Staff must be able to free a wet mop roller with one thumb and no tool. Design the piece that carries its right end on the mop's hood; 4,000 a year.

Datum: the roller's axis at the hood's outer end face; y forward, z up, and depth outward.
- Bearing 686 (6 x 13 x 5) on the roller's stub, at depth 4 to 9.
- A fixed rod, 10 mm, at y = -20.6, z = 14.9, ending at depth 5.
- The hood's end wall is about 3 thick and may be pierced ahead of the roller; below the axis it is open.
- A hose elbow, 10 across, at y = 9, z = 27, sticks out past you.
- A separate cap, 22 across, closes the outer end; it goes 4.5 deep.

Forward, 31 are free; upward, 47, of which the module's own travel takes 13; outward, 25. The robot's belly, ahead of that room, lies at z = -11, or at z = -1 with the module lowered by its 10. The bearing takes half of the 24 N floor force, and the wringing force. Water and detergent everywhere.

A latch that flexes every day in water suggests acetal, moulded in one piece with its spring.

Two points locate it. An eye 4 thick slips over the rod's end, and a finger latches through the hood's wall ahead of the roller. The eye alone would let the holder swing about the rod: the finger stops that, and takes about 6 N of the 12 N from the floor. The finger's barb catches by 0.75 behind the wall.

The elbow stands where a straight spring arm would go. So the arm rises in front of it from y = 14.8, turns forward at z = 31 to 33.5, and hangs down again, 1.8 thick, to a thumb pad at z = -6. That is 24 below the finger's middle, where the hood is open. With the mop up, only 2.6 are free ahead of the pad, too little for a thumb. So the mop must be lowered first, with the robot raised off the floor, which would stop the roller after 6: the pad then hangs 2 below the belly, within easy reach. The robot must not lie on its back for this. There the mop's weight, about 14 N, beats its spring's 12 N and pushes it in again by 7, and the belly hides all but 1 of the pad.

Pushing the pad toward the roller draws the barb back. The pad meets the skirt after about 5.4, and the barb moves only about a fifth as far, 1.1. A barb 1.3 ahead of the finger would catch by 1.15, and the thumb might not free it. So the barb stands only 0.9 ahead. Less 0.15 of play in the wall's opening, it catches by 0.75, and the thumb clears it with about 0.3 to spare.

The bearing sits in a ribbed seat with a shoulder at depth 9. A skirt of 40 outside diameter surrounds it against splashes. Outside, a collar with crush ribs takes the cap. Two small ribs low on the skirt give fingers a grip for pulling it off.

CAD program (CadQuery, mm):

```python
"""Roller holder. Its x is the brief's y (forward), its y the brief's z (up), and its z the depth (outward)."""

from math import cos, degrees, radians, sin
import cadquery as cq

WALL, THIN = 3, 2.5
CRUSH = 0.24
ROLLER_R = 24
WRINGER_D = 10
WRINGER_PRESS = 3.6
WRINGER_ANGLE = 144
HOLDER_FINGER = (20, 22, 14, 22)


def polar(r, angle):
    return r * cos(radians(angle)), r * sin(radians(angle))


def rect(x0, x1, y0, y1):
    return cq.Workplane("XY").center((x0 + x1) / 2, (y0 + y1) / 2).rect(x1 - x0, y1 - y0)


def ribbed(d, start, end):
    """A moulded seat for a pin or a bearing of diameter d."""
    half = degrees(0.9 / d)
    plane = cq.Workplane("XY", origin=(0, 0, start))
    ribs = plane
    for a in range(0, 360, 60 if d < 10 else 30):
        ribs = ribs.polyline([
            polar(d / 2 + 0.1, a - half),
            polar((d - CRUSH) / 2, a),
            polar(d / 2 + 0.1, a + half),
            polar(d / 2 + 0.4, a),
        ]).close()
    ribs = ribs.extrude(end - start)
    return cq.Workplane("XY", origin=(0, 0, start)).circle(d / 2 - 0.01).extrude(end - start).cut(ribs)


SEAT_L = 7.8
IDLE_SEAT = 6.2  # where the lead-in to a 686 bearing's seat ends
HOLDER_L, HOLDER_SEAT, HOLDER_CATCH = 15, 4, -3.1

eye_r = ROLLER_R + WRINGER_D / 2 - WRINGER_PRESS
eye, (u0, u1, v0, v1) = polar(eye_r, WRINGER_ANGLE), HOLDER_FINGER

holder = (
    cq.Workplane("XZ")
    .polyline([
        (17.5, 0), (20, 0), (19.7, 9.5), (13.5, 10.5), (13.3, HOLDER_L), (11.3, HOLDER_L),
        (10.7, HOLDER_L - 0.6), (10.7, 10.5), (5.3, 10.5), (5.3, HOLDER_SEAT + 5), (IDLE_SEAT, HOLDER_SEAT + 5),
        (IDLE_SEAT, HOLDER_SEAT - 0.4), (6.8, HOLDER_SEAT - 1), (9, HOLDER_SEAT - 1), (9.2, 7.6), (17.2, 7),
    ])
    .close()
    .revolve(360, (0, 0), (0, 1))
)
holder = holder.cut(ribbed(13, HOLDER_SEAT - 1, HOLDER_SEAT + 5))  # for a 686 bearing
holder = holder.cut(ribbed(22, 10.5, HOLDER_L))  # for the cap

# the wringer's eye
lug = (
    cq.Workplane("XY")
    .center(0.75 * eye[0], 0.75 * eye[1])
    .slot2D(eye_r / 2 + 15, 15, WRINGER_ANGLE)
    .extrude(4, taper=0.5)
    .cut(cq.Workplane("XY").circle(18.5).extrude(4))
    .cut(cq.Workplane("XY").center(*eye).circle(WRINGER_D / 2 + 0.15).extrude(4, taper=-0.5))
)
holder = holder.union(lug)

# the sprung arm, with its thumb pad and finger
thumb = cq.Sketch().rect(3.4, 6).vertices().fillet(1)
arm = rect(14.8, 17.6, 10, 33.5).extrude(SEAT_L, taper=0.5)
for bar in [(14.8, 27.8, 31, 33.5), (26, 27.8, -8, 33.5), (u0, 27, v1 - THIN, v1), HOLDER_FINGER]:
    arm = arm.union(rect(*bar).extrude(SEAT_L, taper=0.5))
arm = arm.union(
    cq.Workplane("XY").placeSketch(thumb.moved(cq.Location((26.7, -6, 0)))).extrude(SEAT_L, taper=0.5)
)
holder = holder.union(arm)

holder = holder.union(rect(*HOLDER_FINGER).extrude(HOLDER_CATCH))
barb = (
    cq.Workplane("XZ", origin=(0, v0, 0))
    .polyline([
        (u0, HOLDER_CATCH), (u1 + 0.9, HOLDER_CATCH), (u1 + 0.9, HOLDER_CATCH - 0.4), (u0 + 1.2, -7), (u0, -7),
    ])
    .close()
    .extrude(-(v1 - WALL - v0))
)
holder = holder.union(barb)  # barb; the thumb draws it back by only 1.1

grips = cq.Workplane("XY").polarArray(20, 225, 90, 2).rect(3, 3).extrude(8, taper=2)
holder = holder.union(grips)

notch = (
    cq.Workplane("XY", origin=(0, 0, 9))
    .transformed(rotate=(0, 0, 200))
    .center(15.75, 0)
    .rect(2.5, 5)
    .extrude(2)
)
holder = holder.cut(notch)

result = holder
```
